Wanted: the screw of a linear actuator that tilts a solar table and holds it in wind with the motor off. There is no brake, so the screw must not run back.

Heights are from the lower bearing's outer face. Two taper roller bearings of 20 mm bore fill 0 to 47, with their cone backs outward. They are set by squeezing the cones toward each other. Below them sits a gear of 20 mm bore, 36 mm long, which brings 53 N m; the case's cover is at -61.8. Above, a bronze nut 45 mm long travels 831 mm, its lower face starting at 58. A push rod of 22 mm bore slides over the screw, and a separate collar on the screw's tip stops the nut.

Wind pulls upward with 17.5 kN, or pushes down with 13 kN while 829 mm stand free. Greased and enclosed. We build 300 a year.

Tr20 x 4 fits inside the 22 mm rod, and its lead angle of 4 degrees locks itself. The 15.4 mm core buckles at about 17 kN with one end held by the bearings and the nut free to tilt, against 13 kN of push. That margin is small and needs a load test. The thread runs from 58 to 934 mm, travel plus nut length.

A 26 mm collar bears on the upper cone. An M16 thread on the tail presses gear and lower cone toward it, which sets the bearings. The gear's seat ends 1 mm short of the gear, so the nut squeezes the gear and not the shaft. Upward pull passes through this tail: 17.5 kN over its 13 mm relief is 132 MPa, easy for quenched and tempered 42CrMo4.

A 6 x 28 mm key seat takes the gear's torque, and an M8 thread in the tip holds the stop collar. The screw is turned and threaded from bar on a long lathe.

The model, in OpenSCAD:

```openscad
// Lead screw.

$fn = 96;
eps = 0.01;

SEAT_PRESS = 0.014;
GEAR_KEY = [6, 28, 3.5, 2.9];  // width, length, depth in the shaft, depth in the hub
TUBE_Z = -915;
CASE_Z = TUBE_Z - 5;
GEAR_FACE = 16;
GEAR_HUB = 20;
SCREW_BEARING = [20, 42, 15, 15, 12];  // ISO 355 32004 X
THRUST_H = 58;
THRUST_SPAN = 47;
COLLAR_TAP = [8, 19];
SCREW_KEY_Z = -(GEAR_HUB + GEAR_FACE) / 2;
SCREW_D = 20;
STROKE = 831;
SCREW_CORE = 15.4;
SCREW_COLLAR = 26;
SCREW_TAIL = 60;
TAIL_THREAD = 16;
TAIL_CORE = 13;
NUT_THREAD = 45;
NUT_HOME = CASE_Z + THRUST_H;
SCREW_TOP = NUT_HOME + STROKE + NUT_THREAD;
PITCH = 1.25;  // M8

r = SCREW_D / 2;
seat_r = (SCREW_BEARING[0] + SEAT_PRESS) / 2;
top = SCREW_TOP - CASE_Z;
step = 1 - GEAR_HUB - GEAR_FACE;
gear_r = SCREW_BEARING[0] / 2 - 0.01;
collar_r = SCREW_COLLAR / 2;
core_r = SCREW_CORE / 2;
tail_r = TAIL_THREAD / 2;
relief_r = TAIL_CORE / 2;

// A hole down from z = 0.
module drill(d, depth) {
    translate([0, 0, -depth])
        cylinder(d = d, h = depth + eps);
}

// Blind tapped hole, drilled two pitches deeper.
module tap(d, depth) {
    drill(d, depth);
    drill(round((d - PITCH) * 10) / 10, depth + 2 * PITCH);
}

module key_seat(key, shaft_d, z) {
    wide = key[0];
    long = key[1];
    deep = key[2];
    translate([shaft_d / 2 - deep, 0, z])
        rotate([90, 0, 90])
            linear_extrude(wide)
                hull()
                    for (s = [-1, 1])
                        translate([0, s * (long - wide) / 2])
                            circle(d = wide);
}

difference() {
    // The (r, z) outline of the turned piece.
    rotate_extrude()
        polygon([
            [0, -SCREW_TAIL],
            [relief_r, -SCREW_TAIL],
            [tail_r, 1.5 - SCREW_TAIL],
            [tail_r, step - 4],
            [relief_r, step - 3],
            [relief_r, step - 1],
            [relief_r + 1, step],
            [gear_r - 0.5, step],
            [gear_r, step + 1],
            [gear_r, -2],
            [seat_r, -1],
            [seat_r, THRUST_SPAN],
            [collar_r, THRUST_SPAN],
            [collar_r, THRUST_SPAN + 5],
            [core_r + 1, THRUST_SPAN + 5],
            [core_r, THRUST_SPAN + 6],
            [core_r, THRUST_H],
            [r, THRUST_H + 1],
            [r, top - 1],
            [r - 2.5, top],
            [0, top]
        ]);
    key_seat(GEAR_KEY, SCREW_BEARING[0], SCREW_KEY_Z);
    translate([0, 0, top])
        tap(COLLAR_TAP[0], COLLAR_TAP[1]);
}
```
